The welded frame of a bench machine needs a member along the bottom of each side, joining the front and rear corner posts. 120 are needed a year.

Datum: middle of the member's length, at the posts' lower end.
- The posts are 30 mm square steel tube, with facing sides 620 mm apart. The member lies flush with their outer faces and lower ends.
- An M3 screw of the side panel enters the outer face at mid-length, 21.3 mm up.
- A 30 mm cross tube is welded to the inner face, centred 126 mm behind the middle. It brings down up to 200 N.
- Foot plates, 56 mm long and 8 mm thick, are welded to the inner face at both ends, flush with the underside. The whole machine, 87 kg, stands on four feet under their middles.
- Indoor air with some corrosive vapour.

The member joins two posts, carries one light load and helps to pass the posts' load to the feet, so plain tube of the posts' own section is enough: 30 x 30 x 1.5 mm in S235, sawn square to 620 mm. It welds to the posts all round, the beads on the outer face are ground flush because the side panel lies across them, and it is coated with the frame.

Supported at the foot plates, 564 mm apart, the 200 N makes 200 x 156 x 408 / 564 = 22.6 N m. The section modulus is about 1,500 mm³, so the stress is 15 MPa.

The posts' centres stand 43 mm beyond the feet. If the machine rocks on two feet, a post brings 87 x 9.81 / 2 = 427 N. Even with all of it on this member, that makes 427 x 0.043 = 18.4 N m at the foot plate, or 12 MPa.

A 1.5 mm wall is too thin for a useful M3 thread. The outer face therefore has a 5 mm hole for a blind rivet nut, countersunk to 6 mm so that the nut's head lies flush and the panel bears on the tube. The hole sits 6.3 mm above the tube's centre line, on the flat of the face. It is drilled after welding, through a template, so weld shrinkage does not move it.

The model, in FreeCAD:

```python
"""Bottom rail. The origin is the middle of the tube, 15 mm above the brief's datum; y runs along the tube, and its outer face looks toward +x."""

import FreeCAD as App
import Part
from FreeCAD import Vector

RIGHT = Vector(1, 0, 0)
RIVET_HOLE, RIVET_HEAD = {3: 5, 4: 6, 5: 7}, {3: 6, 4: 7, 5: 8}
HEIGHT = 820
SKIN = 1.2
BORDER_BOTTOM = 8
MID_Z = (BORDER_BOTTOM + HEIGHT) / 2
TUBE, TUBE_WALL = 30, 1.5
FRAME_Y = 340
FLOOR_Z = 20
FRAME_Z = FLOOR_Z + SKIN
INNER_Y = FRAME_Y - TUBE
BOTTOM_RAIL_Z = FRAME_Z + TUBE / 2
SIDE_SCREW_MID = 371.5  # height from the middle


def holes(shape, points, axis, d, depth):
    """Holes that enter faces which look along the axis."""
    return shape.cut([Part.makeCylinder(d / 2, depth, p - axis * depth, axis) for p in points])


def lead_in(shape, points, axis, d, size=0.5):
    """Chamfers the mouths of bores."""
    return shape.cut([Part.makeCone(d / 2, d / 2 + size, size, p - axis * size, axis) for p in points])


def rounded_bar(wide, high, length, corner):
    bar = Part.makeBox(wide, length, high, Vector(-wide / 2, -length / 2, -high / 2))
    return bar.makeFillet(corner, [e for e in bar.Edges if e.BoundBox.YLength > length / 2])


def tube(wide, high, length, wall=TUBE_WALL, corner=2 * TUBE_WALL):
    outer = rounded_bar(wide, high, length, corner)
    inner = rounded_bar(wide - 2 * wall, high - 2 * wall, length, max(corner - wall, 0.5))
    return outer.cut(inner)


THROUGH_WALL = TUBE_WALL + 1
length = 2 * INNER_Y
wide = TUBE
high = TUBE

member = tube(wide, high, length)
d, points, axis = 3, [Vector(TUBE / 2, 0, MID_Z - SIDE_SCREW_MID - BOTTOM_RAIL_Z)], RIGHT
member = holes(member, points, axis, RIVET_HOLE[d], THROUGH_WALL)
member = lead_in(member, points, axis, RIVET_HOLE[d], (RIVET_HEAD[d] - RIVET_HOLE[d]) / 2)

result = member
Part.show(result)
```
